The cover under a toy dinosaur's belly keeps three AA cells in, completes the rounded belly, and opens only with a screwdriver. Its screw must stay with it when undone. Datum: the flat belly face and the middle of the cell bay.

- Opening to cover: 47.6 mm wide and 58.2 mm long, centred. The cells lie lengthways, 0.45 mm above the flat.
- Front: a slot 12 mm wide and 1.8 mm high, from 29.5 to 31.9 mm ahead. It reaches from 1.7 mm below the flat to 0.1 mm above it.
- Rear: the tray's 7 mm boss ends 4 mm above the flat, 32.1 mm behind. The M3 insert in it sits from 8.2 to 12.2 mm above the flat. The screw is M3 x 14, threaded only on its last 4 mm, with a 2.1 mm shank.
- Sides: the legs swing past 26.2 mm from the middle.

The toy falls from tables with its cells in, 70 g in all. Make 200,000 a year.

One screw is enough if the front hooks in, so a tongue 11 mm wide and 1.5 mm thick enters the slot and the screw holds the rear. The door is ABS, tough enough for falls, and simple to mould in two plates with the gate on the hidden tongue.

The plate is 48.4 mm wide. It covers the opening by 0.4 mm on each side and keeps 2 mm from the legs. Its four corners at the opening's own are rounded to only 0.5 mm, and cover those by 0.1 mm in front and 0.4 mm at the rear. Rounded to 3 mm, and with the rear ones 1.6 mm further forward, they would leave up to 1 mm open at each. A hollow dome up to 9.5 mm deep gives the belly its curve. Two ribs cross the hollow under the cells and stop them when the toy lands on its feet.

To keep the screw, a 6.2 mm boss stands 4 mm inwards, up to the tray's boss, and takes a pressed-in M3 brass insert. The screw's threaded end is wound through it once; after that the thin shank turns freely and the thread cannot fall back out. The hole through the plate is 3.2 mm. How the door stands up to falls is to be tested.

The part in CadQuery (millimetres):

```python
"""Battery door.

Z = 0 is the flat belly face, and +Z points down, out of the toy. The front is -Y, and the middle of the cell bay lies at Y = -0.5.
BELLY_Z and DOOR_BOSS_Z are heights in the toy.
"""

import math
import cadquery as cq

DRAFT = 1.5
LEAST_DRAFT = 0.55
SINK = 0.5  # lofts begin this far behind their parting
BELLY_Z = 86  # the flat that the battery door lies on
CELL_Y = -0.5
BAY_WIDE = 43.6
BAY_LONG = 54.6
TRAY_WALL = 1.6
DOOR_SCREW, DOOR_BOSS_D, DOOR_BOSS_Z = (0, 31.6), 7, 90  # the door's boss meets the tray's at that height
INSERT_D = 4
DOOR_ROWS = [(-24, 2, 0.5), (-20, 13, 2.5), (-10, 19, 6), (5, 20.5, 9.5), (18, 18, 8), (24, 11, 4.5), (26, 2, 1)]  # y, half width, depth


def glide(stations, values):
    """A smooth curve through a row of numbers, which never overshoots them."""
    steps = [b - a for a, b in zip(stations, stations[1:])]
    rates = [(b - a) / h for a, b, h in zip(values, values[1:], steps)]
    slopes = [rates[0], *(3 * (g + h) * p * q / ((2 * h + g) * q + (h + 2 * g) * p) if p * q > 0 else 0
                          for p, q, g, h in zip(rates, rates[1:], steps, steps[1:])), rates[-1]]

    def at(s):
        k = min(max(sum(u <= s for u in stations) - 1, 0), len(steps) - 1)
        t, h = (s - stations[k]) / steps[k], steps[k]
        return ((1 + 2 * t) * (1 - t) ** 2 * values[k] + t * (1 - t) ** 2 * h * slopes[k]
                + t * t * (3 - 2 * t) * values[k + 1] + t * t * (t - 1) * h * slopes[k + 1])
    return at


def ease(t):
    t = min(max(t, 0), 1)
    return t * t * (3 - 2 * t)


class Skin:
    """A sculpted half body that stands on the XY plane and draws along Z.

    A row is (y, half width, height).
    """

    def __init__(self, rows, wrinkles=(), full=2.2):
        self.wrinkles, self.full = wrinkles, full
        self.first, self.last = rows[0][0], rows[-1][0]
        self.half = glide([r[0] for r in rows], [r[1] ** 2 for r in rows])
        self.high = glide([r[0] for r in rows], [r[2] ** 2 for r in rows])

    def plain(self, s, t, swell=0):
        """The bare loft at station s, and share t of the way from rim to rim."""
        half, high = math.sqrt(self.half(s)) + swell, math.sqrt(self.high(s)) + swell + SINK
        c, r = -math.cos(math.pi * t), abs(math.sin(math.pi * t))
        size = (abs(c) ** self.full + r ** self.full) ** (-1 / self.full)
        p = size * c * (1 - min(math.tan(math.radians(DRAFT)) * high / half, 0.3) * size * r)
        return (half * p, s, high * size * r - SINK)

    def point(self, s, t):
        """The finished outside there."""
        swell = 0
        for start, end, pitch, depth in self.wrinkles:
            fade = ease((s - start) / pitch) * ease((end - s) / pitch)
            swell += depth * fade * math.sin(2 * math.pi * (s - start) / pitch)
        return cq.Vector(*self.plain(s, t, swell))

    def stations(self, step):
        """An even number of stations, at equal steps along the outside."""
        fine = [self.first + (self.last - self.first) * (1 - math.cos(math.pi * k / 400)) / 2 for k in range(401)]
        run = [0]
        for a, b in zip(fine, fine[1:]):
            run.append(run[-1] + sum(math.dist(self.plain(a, t), self.plain(b, t)) for t in (0, 0.5, 1)) / 3)
        count, at = max(round(run[-1] / step), 6) | 1, glide(run, fine)
        return [self.first, *(at(run[-1] * k / count) for k in range(1, count)), self.last]

    def section(self, s, count):
        points = [self.point(s, k / (count - 1)) for k in range(count)]
        return cq.Wire.assembleEdges([
            cq.Edge.makeSpline(points, parameters=[float(k) for k in range(count)]),
            cq.Edge.makeLine(points[-1], points[0]),
        ])

    def solid(self, step, count):
        return cq.Workplane(obj=cq.Solid.makeLoft([self.section(s, count) for s in self.stations(step)]))


TRAY_FRONT = CELL_Y - BAY_LONG / 2 - TRAY_WALL
TRAY_BACK = CELL_Y + BAY_LONG / 2 + TRAY_WALL

DOOR = Skin(DOOR_ROWS, wrinkles=[(-18, 22, 5.5, 0.3)])
DOOR_THICK = 1.5


def door_form():
    """The door lies on its back: its dome points up."""
    half = BAY_WIDE / 2 + TRAY_WALL + 0.8
    front, (_, screw) = TRAY_FRONT - 0.3, DOOR_SCREW
    plate = (
        cq.Workplane("XY")
        .polyline([(-half, front), (half, front), (half, TRAY_BACK + 0.6), (7, screw + 5), (-7, screw + 5), (-half, TRAY_BACK + 0.6)])
        .close()
        .extrude(DOOR_THICK)
        .edges("|Z and (not >Y)").fillet(0.5)  # these cover the opening's corners
        .edges("|Z").edges(">Y").fillet(3)
    )
    tongue = cq.Workplane("XY").center(0, front).rect(11, 4.6).extrude(DOOR_THICK)
    return plate.union(tongue).union(DOOR.solid(1.3, 17).translate((0, 0, DOOR_THICK)))


def door_room():
    room = Skin([(y, half - 2, deep + 0.5) for y, half, deep in DOOR_ROWS[1:-1]]).solid(3, 13).translate((0, 0, -0.8))
    grown = 2 * 16 * math.tan(math.radians(DRAFT))
    for y in (-6, 12):  # ribs under the cells
        rib = (
            cq.Workplane("XY", origin=(0, y, -2))
            .rect(60, 1.1)
            .workplane(offset=16)
            .rect(60 + grown, 1.1 + grown)
            .loft(ruled=True)
        )
        room = room.cut(rib)
    return room


def door_boss():
    """It takes the M3 insert that keeps the waisted screw in the door."""
    tip, root = BELLY_Z - DOOR_BOSS_Z, 0.5
    radius = (DOOR_BOSS_D - 0.8) / 2
    grown = (root - tip) * math.tan(math.radians(LEAST_DRAFT))
    return cq.Workplane(obj=cq.Solid.makeCone(radius, radius + grown, root - tip, cq.Vector(*DOOR_SCREW, tip), cq.Vector(0, 0, 1)))


screw_hole = cq.Workplane("XY", origin=(*DOOR_SCREW, -1)).circle(3.2 / 2).extrude(6)
insert_hole = cq.Workplane("XY", origin=(*DOOR_SCREW, -5)).circle((INSERT_D - 0.04) / 2).extrude(5)

result = door_form().cut(door_room()).union(door_boss()).cut(insert_hole).cut(screw_hole)
```
